**Side plate that carries an arc chute**

A load-break switch in SF6 draws its arc between four steel splitter plates. This part holds them at the rear and hangs the whole chute on the busbar. A second side plate in front is carried only by the splitters.

Seen from the front, with the blades' axis as datum and depths from their middle plane:

- Splitters: 1.5 mm thick, standing along radii at 110°, 114°, 118° and 122°, from radius 80 to 110. Their legs reach 16 mm back.
- Blades: they swing from 90° to 210°, out to radius 100 and 9 mm back.
- Busbar: its rear face is 12 mm back. It has tapped M5 holes 132 mm up, at 40 and 64 mm to the left. Nuts on it begin 9 mm left of the axis.
- The splitters must stay insulated from each other and from the busbar.
- Arcs of 630 A, and the corrosive gas they leave, for 30 years.
- Two switches of three phases, 300 units a year: 1800.

Arced SF6 etches glass fibre, so a laminate is out. I cast the plate in alumina-filled epoxy by pressure gelation. It is flat, 4 mm thick, and every opening runs straight through, so the mould needs no slides.

The plate lies directly on the busbar's rear face, 12 mm back, which leaves 3 mm to the passing blades. No bracket is needed.

Its lower part is a sector from 107° to 125°, between radius 75 and 115. Four radial slots, 1.6 mm wide, take the splitters' legs, which are glued in and end flush with the outer face. About 4 mm of resin remains between neighbouring slots at their inner ends, and beyond both ends of each slot.

A neck 17 mm wide leads up to an ear with two Ø5.5 holes. Two screws stop the chute from turning into the blades' path. The ear ends 32 mm left of the axis, well clear of the busbar's nuts. Inside corners have R3.5, as cast epoxy is brittle.

The part in build123d (millimetres):

```python
"""Chute carrier, seen from the front. The origin lies on the blades' axis, 16 mm behind their middle plane.
z points forward, so the face at z = 4 lies on the busbar."""

import math
from build123d import *

BUS_RISE = 132
CHUTE_SCREW_DX = (-40, -64)
SPLITTERS = (110, 114, 118, 122)
SPLITTER_R = (80, 110)
SPLITTER_T = 1.5
CHEEK_T = 4


def polar(r, angle, about=(0, 0)):
    return about[0] + r * math.cos(math.radians(angle)), about[1] + r * math.sin(math.radians(angle))


CUT = Mode.SUBTRACT


def rect(x0, x1, y0, y1, r=0, mode=Mode.ADD):
    with Locations(((x0 + x1) / 2, (y0 + y1) / 2)):
        if r:
            RectangleRounded(abs(x1 - x0), abs(y1 - y0), r, mode=mode)
        else:
            Rectangle(abs(x1 - x0), abs(y1 - y0), mode=mode)


def circles(points, d, mode=CUT):
    with Locations(*points):
        Circle(d / 2, mode=mode)


def outline(*points, mode=Mode.ADD):
    area = sum(a[0] * b[1] - b[0] * a[1] for a, b in zip(points, points[1:] + points[:1]))
    Polygon(*(points if area > 0 else points[::-1]), align=None, mode=mode)


def inside_corners(sketch):
    face = sketch.face()
    return [corner for corner in face.outer_wire().vertices() if sum(face.is_inside(polar(0.1, a, tuple(corner))) for a in range(5, 360, 10)) > 19]


ear = True

inner, outer = SPLITTER_R
with BuildPart() as cheek:
    with BuildSketch() as face:
        outline((0, 0), polar(2 * outer, SPLITTERS[0] - 3), polar(2 * outer, SPLITTERS[-1] + 3))
        Circle(outer + 5, mode=Mode.INTERSECT)
        Circle(inner - 5, mode=CUT)
        fillet(face.vertices(), 2)
        if ear:
            rect(CHUTE_SCREW_DX[1] - 8, CHUTE_SCREW_DX[0] + 8, BUS_RISE - 10, BUS_RISE + 10, 5)
            rect(CHUTE_SCREW_DX[1] + 6, CHUTE_SCREW_DX[0] - 1, inner + 12, BUS_RISE)
            fillet(inside_corners(face), 3.5)
            circles([(dx, BUS_RISE) for dx in CHUTE_SCREW_DX], 5.5)
        with Locations(*[Location(polar((inner + outer) / 2, a), a) for a in SPLITTERS]):
            SlotCenterToCenter(outer - inner, SPLITTER_T + 0.1, mode=CUT)
    extrude(amount=CHEEK_T)

result = cheek.part
```
